- Three of these tie the side walls of a welded steel hull together and carry the cargo deck above.
- The walls' inner faces are 506 mm apart. Datum: the underside of the ledges folded inward at their tops. The bend between wall and ledge has an inner radius of 2 mm.
- The member's top lies at the datum and carries a rubber strip 440 x 19 mm, on which the deck bears.
- A battery slides past under two of them. Its top is 29 mm below the datum, and a 3 mm rubber bumper must fit between, with 1 mm of air.
- Load on each: 500 N spread along it, 1,250 N over bumps. At worst, 1,500 N stands still on its middle.
- It stays in the hull for good. The hull is welded, then painted.
- Quantity: 600 a year.

Height is the tight point: 29 mm down to the battery, less 4 mm for bumper and air, leaves 25 mm. A solid square bar of 25 x 25 in cold-drawn S355 fills it, and its flat top is wide enough for the 19 mm strip. Hot-rolled bar won't do: it can be 0.5 mm over its size, which is more than the air left under load.

The section modulus is about 2,600 mm³. Over bumps, 1,250 N x 502 mm / 8 gives 30 MPa. With 1,500 N on the middle, 1,500 x 502 / 4 gives 72 MPa, against a yield of at least 345.

The sag decides for a solid bar. With 1,500 N on the middle, a tube of 25 x 25 x 1.5 would sag 1,500 x 502³ / (48 x 210,000 x 12,170) = 1.5 mm, counting no help from the welded ends. That is 0.5 mm more than the air, so the bumper would press on the battery. A tube with a 3 mm wall would still sag 1.0 mm. The bar sags 1,500 x 502³ / (48 x 210,000 x 32,550) = 0.6 mm, so 0.4 mm of air is left under the 3 mm bumper.

The price is weight: the bar weighs 2.5 kg, 1.9 kg more than the 1.5 mm tube. Only two members lie over the battery, but all three are the same bar, so that none can be welded in the wrong place. That makes 5.8 kg more in each hull.

The bar is sawn square to 502 mm, 2 mm short of each wall. Its upper corners so clear the bend under the ledge, and the weld closes the gap. The welder aims the arc at the bar, which draws far more heat than the 2 mm wall.

A solid bar traps no air when its ends are welded, so it needs no vent.

CAD program (build123d, mm):

```python
"""Crossmember. Ties the sides together and bears the deck; a solid bar, so that it stays off the battery under load.
The origin is the middle of the bar, 12.5 mm below the datum (the underside of the ledges); x runs from wall to wall, z up"""

from build123d import *

SHEET, BEND_R = 2, 2
HULL_X = 255
INNER_X = HULL_X - SHEET
CROSS_W = 25
CROSS_L = 2 * (INNER_X - BEND_R)


with BuildPart() as bar:
    Box(CROSS_L, CROSS_W, CROSS_W)

result = bar.part
```
